The rear panel of a dusty workshop machine's control box, 60 a year, carries its mains inlet and plasma socket and lets out the air that a 60 mm fan blows in at the front. Measured from the middle of its lower edge, it covers the open end of the box, 280 mm wide and 280.5 mm high, and is held to the 19 mm flanges of the box's sides by M4 screws at x = ±129, z = 14 and 268; the inlet's body is 28 × 48 mm, centred at x = 70, z = 200, with M3 screws 31 mm above and below, and the socket's is 24 × 24 mm at x = −60, z = 200, with M3 screws 19 mm above and below. The air should leave around x = −40, z = 75, and an M5 earth stud sits at x = 25, z = 200.

The panel only has to close a flat opening, so it can stay a flat sheet: 280 × 280.5 mm of 1.5 mm DC01, laser cut and powder coated, with no folds.

Both connectors mount from behind. Their openings are 0.4 mm larger than their bodies, and 3.4 mm holes pass the M3 screws that take the push of the plugs; a pull draws the connectors' ears against the panel. The four fixing holes are 4.5 mm.

For the air there are eight slots, 3.5 mm high at 7 mm pitch, shortened toward top and bottom so that they fill a round field of about 58 mm, the size of the fan. They open about 13 cm² and keep anything thicker than 3.5 mm away from live parts. The 3.5 mm bars between them keep the field stiff.

A 5 mm hole takes a pressed-in earth stud, because this panel holds the mains inlet and its coated joints are no sure earth.

The model, in build123d:

```python
"""Controller rear."""

import math
from collections import namedtuple
from build123d import *

BACK = (0, 1, 0)
BOTH = (-1, 1)
REAM_STOCK = 0.2
Holes = namedtuple("Holes", "d places way depth blind pitch pilot", defaults=(False, 0, 0))


def row(count, pitch, middle=0):
    return [middle + (k - (count - 1) / 2) * pitch for k in range(count)]


def grid(width, height):
    return [(i * width / 2, j * height / 2) for i in BOTH for j in BOTH]


PANEL_T = 1.5
BOX_W = 280
BOX_H = 282
BOX_EDGE = 11
BOX_END_SCREWS = [(x, BOX_H / 2 + z) for x, z in grid(BOX_W - 2 * BOX_EDGE, BOX_H - 28)]
REAR_BOND_AT = (25, 200)
FAN = 60
FAN_AT = (-40, 75)
Socket = namedtuple("Socket", "x z w h deep ears")
INLET = Socket(70, 200, 28, 48, 30, 31)
PLASMA_SOCKET = Socket(-60, 200, 24, 24, 22, 19)
SUB = Mode.SUBTRACT
STANDING = (Align.CENTER, Align.CENTER, Align.MIN)


def drill(*tables):
    """Plain and tapped holes; a blind tapped hole is drilled three pitches deeper, a blind reamed one by its pilot."""
    for holes in tables:
        with Locations(*[Plane(p, z_dir=holes.way) for p in holes.places]):
            Cylinder(holes.d / 2, holes.depth, align=STANDING, mode=SUB)
            if holes.pitch and holes.blind:
                Cylinder((holes.d - holes.pitch) / 2, holes.depth + 3 * holes.pitch, align=STANDING, mode=SUB)
            if holes.pilot:
                pilot_d = holes.d - REAM_STOCK
                Cylinder(pilot_d / 2, holes.depth + holes.pilot, align=STANDING, mode=SUB)
                with Locations((0, 0, holes.depth + holes.pilot)):
                    Cone(pilot_d / 2, 0, 0.3 * pilot_d, align=STANDING, mode=SUB)


def controller_end(sockets, screws):
    """An end panel with a round field of vent slots."""
    with BuildSketch(Plane.XZ) as face:
        Rectangle(BOX_W, BOX_H - PANEL_T, align=(Align.CENTER, Align.MIN))
        with Locations(*BOX_END_SCREWS, *screws):
            Circle(2.25, mode=SUB)
        for z in row(8, 7):
            with Locations((FAN_AT[0], FAN_AT[1] + z)):
                SlotOverall(2 * round(math.sqrt((FAN / 2 - 1) ** 2 - z**2)), 3.5, mode=SUB)
        for socket in sockets:
            with Locations((socket.x, socket.z)):
                Rectangle(socket.w + 0.4, socket.h + 0.4, mode=SUB)
                with Locations(*[(0, s * socket.ears) for s in BOTH]):
                    Circle(1.7, mode=SUB)
    extrude(face.sketch, PANEL_T, dir=BACK)


with BuildPart() as rear:
    controller_end([INLET, PLASMA_SOCKET], [])
    drill(Holes(5, [(REAR_BOND_AT[0], 0, REAR_BOND_AT[1])], BACK, PANEL_T))

result = rear.part
```
